- Purpose: takes the drive of a robot's tool axis from a belt pulley to a mitre gear inside the wrist.
- Positions run along the shaft from the wrist centre.
- Mitre gear: bore 10, 3 mm key, back face at 24. The fitter sets it with a shim pack of 0.3 to 1.7 mm, nominally 1. Keep the shaft at least 10 mm from the wrist centre.
- Lip seal 17 × 30 × 7: from 26 to 33, with gear grease on its inner side. Its back, at 33, is open to 20 mm.
- Two ball bearings 15 × 28 × 7: from 34 to 41 and from 55.5 to 62.5, with a loose spacer between their inner rings.
- Pulley: bore 14, 5 mm key, from 62.5 to 75. A screw and washer at its outer end must clamp pulley, rings and spacer together.
- Peak torque 1.6 N m, up to 5,100 rpm.
- Yearly need: 800.

Everything lines up on one axis, so this is a stepped shaft turned from heat-treated 42CrMo4. Strength isn't the problem: the mitre's keyseat leaves 8.2 mm, and 1.6 N m makes about 15 MPa there. Wear under the seal is, so the 17 mm track from 25 to 32 is induction-hardened, and ground together with the bearings' journal.

A 19 mm collar ends at 34 and is the one shoulder for the whole stack. It starts at 32, 1 mm inside the seal's open back, and clears it by 0.5 all round. The 15.01 journal gives both inner rings a light press fit. It stops at 61.5, 1 mm inside the outer bearing, so the pulley presses on the ring and not on the shaft. A square edge there could score the rings as they are pressed on, so the journal ends in a 0.3 mm chamfer: it starts at 14.41 across and leads into their 15 mm bores. The 14 mm end stops at 74.5, 0.5 short of the pulley's face, so the washer clamps the pulley. An M4 thread, 10 deep, takes the screw.

The mitre's seat is 9.98 across, from 13 to a shoulder at 25. That leaves 1 mm behind the gear for the nominal shims.

CAD program (build123d, mm):

```python
"""Belt shaft."""

import math
from collections import namedtuple
from types import SimpleNamespace as Sizes
from build123d import *

X, Y, Z = Vector(1, 0, 0), Vector(0, 1, 0), Vector(0, 0, 1)
STOCK = 3
LEAD_IN = 0.6
SLIP = 0.04
PITCH = {3: 0.5, 4: 0.7, 5: 0.8, 6: 1.0, 8: 1.25, 10: 1.5, 12: 1.75}
TAP_DRILL = {3: 2.5, 4: 3.3, 5: 4.2, 6: 5.0, 8: 6.8, 10: 8.5, 12: 10.2}
DRILL_POINT, BACKLASH = 140, 0.06


def on(origin, way, x=None):
    """A plane at origin that faces the given way."""
    return Plane(origin, x_dir=x or (Y if abs(way.X) > 0.5 else X), z_dir=way)


def polar(r, angle):
    return r * math.cos(math.radians(angle)), r * math.sin(math.radians(angle))


def turned(profile, at=Plane.XY):
    """A solid of revolution from corners (radius, height); a third number rounds that corner."""
    with BuildSketch() as half:
        Polygon(*[p[:2] for p in profile], align=None)
        for r, z, *blend in profile:
            if blend:
                fillet(half.vertices().sort_by_distance((r, z, 0))[0], blend[0])
    return Solid.revolve(Plane.XZ * half.face(), 360, Axis.Z).transform_shape(at.reverse_transform)


def rod(d, low, high, at=Plane.XY, centre=(0, 0)):
    return Solid.make_cylinder(d / 2, high - low, at.shift_origin(at.from_local_coords(centre)).offset(low))


def slab(width, height, radius, centre=(0, 0), angle=0):
    with BuildSketch() as outline:
        with Locations(Pos(*centre) * Rot(0, 0, angle)):
            RectangleRounded(width, height, radius)
    return outline.face()


def hull(*circles):
    """The outline drawn tight round circles (x, y, radius), given anticlockwise."""
    ways = []
    for (x0, y0, r0), (x1, y1, r1) in zip(circles, circles[1:] + circles[:1]):
        ways.append(math.degrees(math.atan2(y1 - y0, x1 - x0) - math.acos((r0 - r1) / math.hypot(x1 - x0, y1 - y0))))
    spot = lambda c, a: Vector(c[0], c[1]) + Vector(*polar(c[2], a))
    edges = []
    for k, c in enumerate(circles):
        a, b = ways[k - 1], ways[k]
        edges.append(Edge.make_three_point_arc(spot(c, a), spot(c, a + (b - a) % 360 / 2), spot(c, b)))
        edges.append(Edge.make_line(spot(c, b), spot(circles[(k + 1) % len(circles)], b)))
    return Face(Wire(edges))


Facing = namedtuple("Facing", "name on width height centre over", defaults=((0, 0), STOCK))  # a flat
Rim = namedtuple("Rim", "name on inner outer over", defaults=(STOCK,))  # a ring-shaped flat
Bore = namedtuple("Bore", "name on d depth cored fit over at", defaults=(0, False, 0, ((0, 0),)))  # cored: the hole that is there
Drilled = namedtuple("Drilled", "name on at d depth over fit", defaults=(0, False))  # fit: reamed
Spotted = namedtuple("Spotted", "name on at d over")  # a counterbore that ends on the plane
Tapped = namedtuple("Tapped", "name on at m depth through", defaults=(0,))  # through: thickness of the wall
Pocket = namedtuple("Pocket", "name on width height radius depth centre angle over", defaults=((0, 0), 0, 0))  # narrow, or round a cored hole
Notch = namedtuple("Notch", "name on angle root depth", defaults=(6,))  # a zero mark, cut into a rim from outside down to the root's radius
FACING_CORNER, RIM_OVERRUN, NOTCH_WIDTH, NOTCH_RUN = 25, 2, 4, 14


def point_of(d):
    return d / 2 / math.tan(math.radians(DRILL_POINT / 2))


def tap_drill_depth(f):
    return f.through + 1 if f.through else f.depth + 3 * PITCH[f.m]


def before_reamer(f):
    """Diameter and depth of the drill."""
    return round(f.d - 0.2, 1) if f.d < 13 else round(f.d) - 0.5, f.depth + 0.6


def removed(f):
    """The metal that a feature takes away."""
    if isinstance(f, Facing):
        return [Solid.extrude(f.on * slab(f.width, f.height, FACING_CORNER, f.centre), f.on.z_dir * (f.over + RIM_OVERRUN))]
    if isinstance(f, Rim):
        return [turned([(f.inner / 2, 0), (f.outer / 2, 0), (f.outer / 2, f.over + RIM_OVERRUN), (f.inner / 2, f.over + RIM_OVERRUN)], f.on)]
    if isinstance(f, Pocket):
        return [Solid.extrude(f.on.offset(-f.depth) * slab(f.width, f.height, f.radius, f.centre, f.angle), f.on.z_dir * (f.depth + f.over))]
    if isinstance(f, Notch):
        slot = hull((*polar(f.root + NOTCH_WIDTH / 2, f.angle), NOTCH_WIDTH / 2), (*polar(f.root + NOTCH_RUN, f.angle), NOTCH_WIDTH / 2))
        return [Solid.extrude(f.on.offset(-f.depth) * slot, f.on.z_dir * (f.depth + STOCK))]
    if isinstance(f, Bore):
        r, c = f.d / 2, LEAD_IN if f.fit else 0
        profile = [(0, -f.depth), (r, -f.depth), *([(r, -c), (r + c, 0), (0, 0)] if c else [(r, f.over), (0, f.over)])]
    elif isinstance(f, Spotted):
        profile = [(0, 0), (f.d / 2, 0), (f.d / 2, f.over), (0, f.over)]
    elif isinstance(f, Drilled):
        core, deep = before_reamer(f) if f.fit else (f.d, f.depth)
        profile = [(0, -deep - point_of(core)), *[(core / 2, -deep), (core / 2, -f.depth)] * f.fit, (f.d / 2, -f.depth), (f.d / 2, f.over), (0, f.over)]
    else:
        core, deep, thread = TAP_DRILL[f.m], tap_drill_depth(f), f.through + 1 if f.through else f.depth
        profile = [(0, -deep - point_of(core)), (core / 2, -deep), *([(core / 2, -thread)] if thread < deep else []), (f.m / 2, -thread), (f.m / 2, 0), (0, 0)]
    cutter = turned(profile)
    return [cutter.moved(f.on.location * Pos(*p)) for p in f.at]


def machine(features):
    """Cuts the features into the part that is being built."""
    for f in features:
        add(removed(f), mode=Mode.SUBTRACT, clean=False)


def gear_outline(module, teeth, shift=0.0, backlash=BACKLASH):
    """Involute teeth at 20 degrees, one of them on +x."""
    pressure, pitch = math.radians(20), module * teeth / 2
    base, tip, root = pitch * math.cos(pressure), pitch + module * (1 + shift), pitch - module * (1.25 - shift)
    involute = lambda a: math.tan(a) - a
    thick = (module * (math.pi / 2 + 2 * shift * math.tan(pressure)) - backlash) / (2 * pitch)
    half = lambda r: math.degrees(thick + involute(pressure) - involute(math.acos(min(base / r, 1))))
    foot = max(base, root)
    flank = [foot, (foot + tip) / 2, tip]
    edges = []
    for k in range(teeth):
        a, b = 360 * k / teeth, 360 * (k + 1) / teeth
        for side in (-1, 1):
            edges.append(Edge.make_three_point_arc(*[polar(r, a + side * half(r)) for r in flank]))
            if foot > root:
                edges.append(Edge.make_line(polar(root, a + side * half(foot)), polar(foot, a + side * half(foot))))
        edges.append(Edge.make_three_point_arc(polar(tip, a - half(tip)), polar(tip, a), polar(tip, a + half(tip))))
        edges.append(Edge.make_three_point_arc(polar(root, a + half(foot)), polar(root, (a + b) / 2), polar(root, b - half(foot))))
    return Face(Wire(edges))


def teeth(g, low, high):
    """The toothed part of a gear."""
    return Solid.extrude(Pos(0, 0, low) * gear_outline(g.module, g.teeth, g.shift), Z * (high - low))


def tip_radius(g):
    return g.module * (g.teeth / 2 + 1 + g.shift)


def servo(watts, torque, brake, frame, seal=None, panel=0, **sizes):
    name = f"AC servo motor {watts} W, {torque} N m rated, 3000 rpm rated and {6000 if frame == 60 else 4500} at most, {frame} flange, with 24 V brake and 17-bit absolute encoder"
    return Sizes(name=name + ", oil seal on the shaft" * bool(seal), torque=torque, brake=brake, frame=frame, seal=seal, panel=panel, **sizes)


SMALL = dict(flange=6, pilot=50, pilot_h=3, pcd=70, m=4, shaft=14, tip_m=4, cap=54, rotor=30)
MOTOR_4 = servo(400, 1.27, 1.3, 60, seal=(17, 30, 5), shaft_l=30, key=(5, 16), ends=(78, 104, 122), plugs=((66, 14, 14), (94, 12, 14)), grams=(950, 350, 320, 80), **SMALL)
MOTOR_5 = servo(400, 1.27, 1.3, 60, shaft_l=15.5, key=(5, 10), ends=MOTOR_4.ends, plugs=MOTOR_4.plugs, grams=MOTOR_4.grams, **SMALL)
SEAL_17 = (17, 30, 7)
SHAFT_BEARING = (15, 28, 7)
RING_FIT = 0.01  # inner rings are pressed on by this much, outer rings slide in with this much play
CHEEK_OUT = 59
Turned = namedtuple("Turned", "outside inside gears keyway cuts cone", defaults=((), (), None, (), None))
Keyseat = namedtuple("Keyseat", "d width middle length")  # in a shaft, on +x
EDGE = 0.5  # chamfer of turned edges


def key_depth(width):
    return 0.6 * width  # DIN 6885: in the shaft


def keyway_to(d, width):
    return d / 2 - key_depth(width) + width + 0.2


def stepped(steps, inside=False, cone=None):
    """The corners of a stepped outline, chamfered at its ends and at convex edges where the diameter changes by over 1.5."""
    points, way = [], -1 if inside else 1
    for k, (d, a, b) in enumerate(steps):
        r = d / 2
        first, last = k == 0 or way * (d - steps[k - 1][0]) > 3 * EDGE, k == len(steps) - 1 or way * (d - steps[k + 1][0]) > 3 * EDGE
        points += ([(r - way * EDGE, a), (r, a + EDGE)] if first and d else [(r, a)]) + ([(r, b - EDGE), (r - way * EDGE, b)] if last and d else [(r, b)])
    if cone:
        points[-2:] = [(r, b - cone[1]), (cone[0] / 2, b)]
    return points


def key_plane(f):
    return on((f.d / 2 - key_depth(f.width), 0, f.middle), X, Z)


def keyseat(f, height=None):
    with BuildPart() as slot:
        with BuildSketch(key_plane(f)):
            SlotOverall(f.length, f.width)
        extrude(amount=height or f.width + 2)
    return slot.part


PULLEY_IN = 3.5
PULLEY_SEAT, SHAFT_END = CHEEK_OUT + PULLEY_IN, CHEEK_OUT + MOTOR_5.shaft_l
MITRE_BACK = 24
MITRE_BORE = 10
MITRE_KEY, PULLEY_KEY = Keyseat(MITRE_BORE, 3, 18.5, 8), Keyseat(MOTOR_5.shaft, 5, SHAFT_END - 6, 10)
SHIM = (MITRE_BORE, 16, 1)
MITRE_SEAT = (MITRE_BORE - SLIP / 2, 13, MITRE_BACK + SHIM[2])
COLLAR = (19, 32, 34)
INNER_BEARING = COLLAR[2]
JOURNAL_END = PULLEY_SEAT - 1
JOURNAL_CHAMFER = 0.3  # leads the inner rings on; the step to the pulley's seat is too low for EDGE
SEAL_TRACK, JOURNAL = (SEAL_17[0], MITRE_SEAT[2], COLLAR[1]), (SHAFT_BEARING[0] + RING_FIT, INNER_BEARING, JOURNAL_END)
BELT_SHAFT = Turned([MITRE_SEAT, SEAL_TRACK, COLLAR, JOURNAL, (MOTOR_5.shaft, JOURNAL_END, SHAFT_END)],
                    cuts=[MITRE_KEY, PULLEY_KEY, Tapped("pulley screw", on((0, 0, SHAFT_END), Z), [(0, 0)], 4, 10)])
t = BELT_SHAFT

low, high = t.outside[0][1], t.outside[-1][2]
with BuildPart() as piece:
    add(turned([*stepped(t.outside, cone=t.cone), *(stepped(t.inside, True)[::-1] if t.inside else [(0, high), (0, low)])]))
    journal_edges = piece.edges().filter_by(GeomType.CIRCLE).filter_by(lambda e: math.isclose(e.radius, JOURNAL[0] / 2, abs_tol=0.001))
    chamfer(journal_edges.sort_by(Axis.Z)[-1], JOURNAL_CHAMFER)
    for g, a, b in t.gears:
        add(rod(2 * tip_radius(g) + 2, a - 0.01, b + 0.01) - teeth(g, a - 1, b + 1), mode=Mode.SUBTRACT)
    if t.keyway:
        d, width, a, b = t.keyway
        with Locations((0, 0, a)):
            Box(keyway_to(d, width), width, b - a, align=(Align.MIN, Align.CENTER, Align.MIN), mode=Mode.SUBTRACT)
    for f in t.cuts:
        if isinstance(f, Keyseat):
            add(keyseat(f), mode=Mode.SUBTRACT)
        else:
            machine([f])

result = piece.part
```
